A resolver has to sit behind a motor's brake, centred on the shaft. Everything is measured back from the brake's rear face.

The brake has a 28 mm bore and is held by three M4 screws on a 66 mm circle, at 90°, 210° and 330°, which should hold this piece too; their heads are 7 mm. At 0°, a socket of 8 x 6.4 mm, its long side square to the radius and its corners rounded to 2.1 mm, stands out of the brake at 32 mm radius, 10 mm high. The resolver's stator is 36.8 mm outside and 16 mm long, from 8 to 24 mm. Its rotor runs 0.3 mm inside it. A flat ring, 3 mm thick, will clamp the stator with three M3 x 10 screws on a 45 mm circle, at 60°, 180° and 300°, after it has been turned to its angle. The shaft is 15 mm thick. Room around: 84 mm diameter. About 110 °C; 400 a year.

With 0.3 mm between rotor and stator, centring is the whole job. A 27.95 mm pilot, 2 mm long, enters the brake's bore, and the resolver's seat is bored 36.85 mm. Both are turned, so 6061 bar on a lathe suits it.

The flange is 74 mm across and 5 mm thick, just wide enough for the M4 heads, which reach 36.5 mm from the axis. The hub is 52 mm, clear of the heads inside, with 7.6 mm of wall for the M3 threads.

The seat starts at 8 mm on a ledge left by a 32 mm bore, and the hub ends at 23.5 mm. The resolver thus stands 0.5 mm proud, and the clamp ring presses on it before it can touch the hub.

For the brake's socket I mill a 10 mm wide notch through the flange, in to 27 mm radius. It stops 1 mm short of the hub, so the seat stays whole.

CAD program (CadQuery, mm):

```python
"""Resolver mount."""

from math import cos, hypot, radians, sin, tan
import cadquery as cq

EDGE = 0.5
PITCH = {3: 0.5, 4: 0.7, 5: 0.8, 6: 1, 8: 1.25}
CLEARANCE = {3: 3.4, 4: 4.5, 5: 5.5, 6: 6.6, 8: 9}
RUN_OUT = 2                      # pitches by which a tap drill goes past the thread
DRILL_ANGLE = 140
SLIP = 0.05
BRAKE_PCD = 66
BRAKE_BORE = 28
MOUNT_D, MOUNT_T, MOUNT_HUB_D, MOUNT_PILOT_L, MOUNT_PCD, CLAMP_T = 74, 5, 52, 2, 45, 3
CLAMP_GAP = 0.5                                             # the resolver stands proud, so that its clamp ring bears on it alone
RESOLVER_D = 36.8
RESOLVER_L = 16
RESOLVER_AT = 8
RESOLVER_CLEAR = 32
BRAKE_SOCKET_R = 32
MOUNT_NOTCH_W = 10


def polar(r, angle):
    return r * cos(radians(angle)), r * sin(radians(angle))


def circle_of(count, d, first):
    return [polar(d / 2, first + 360 * k / count) for k in range(count)]


def contour(start, *steps, bore=False, ends=(EDGE, EDGE)):
    """Points (r, z) of a stepped shaft or bore. A step is (diameter, z where it ends); outer corners are chamfered."""
    side, points = -1 if bore else 1, []
    for k, (d, end) in enumerate(steps):
        r = d / 2
        first = min(EDGE, max(side * (r - steps[k - 1][0] / 2), 0)) if k else ends[0]
        last = min(EDGE, max(side * (r - steps[k + 1][0] / 2), 0)) if k + 1 < len(steps) else ends[1]
        for point in ((r - side * first, start), (r, start + first), (r, end - last), (r - side * last, end)):
            if not points or hypot(point[0] - points[-1][0], point[1] - points[-1][1]) > 1e-6:
                points.append(point)
        start = end
    return points


def revolved(points):
    """The solid of a closed (r, z) profile turned about Z."""
    return cq.Workplane("XZ").polyline(points).close().revolve(360, (0, 0, 0), (0, 1, 0))


def drill_point(d):
    return d / 2 / tan(radians(DRILL_ANGLE / 2))


def tapped(d, depth):
    """The room of a blind tapped hole, from z = 0 down."""
    drill = d - PITCH[d]
    drilled = depth + RUN_OUT * PITCH[d]
    return revolved([
        (0, 0),
        (d / 2, 0),
        (d / 2, -depth),
        (drill / 2, -depth),
        (drill / 2, -drilled),
        (0, -drilled - drill_point(drill)),
    ])


BRAKE_HOLES, CLAMP_HOLES = circle_of(3, BRAKE_PCD, 90), circle_of(3, MOUNT_PCD, 60)
MOUNT_L = RESOLVER_AT + RESOLVER_L - CLAMP_GAP
MOUNT_OUTSIDE = contour(-MOUNT_PILOT_L, (BRAKE_BORE - SLIP, 0), (MOUNT_D, MOUNT_T), (MOUNT_HUB_D, MOUNT_L))
MOUNT_INSIDE = contour(-MOUNT_PILOT_L, (22, MOUNT_T - 1), (RESOLVER_CLEAR, RESOLVER_AT), (RESOLVER_D + SLIP, MOUNT_L), bore=True)
CLAMP_SCREW_L = 10
CLAMP_TAP = CLAMP_SCREW_L - CLAMP_T - CLAMP_GAP + 1.5

brake_holes = cq.Workplane("XY").pushPoints(BRAKE_HOLES).circle(CLEARANCE[4] / 2).extrude(MOUNT_T)
notch = (
    cq.Workplane("XY")
    .center(BRAKE_SOCKET_R + MOUNT_NOTCH_W / 2, 0)
    .slot2D(2 * MOUNT_NOTCH_W, MOUNT_NOTCH_W)
    .extrude(MOUNT_T)
)
clamp_hole = tapped(3, CLAMP_TAP)

mount = revolved(MOUNT_OUTSIDE + MOUNT_INSIDE[::-1]).cut(brake_holes).cut(notch)
for x, y in CLAMP_HOLES:
    mount = mount.cut(clamp_hole.translate((x, y, MOUNT_L)))

result = mount
```
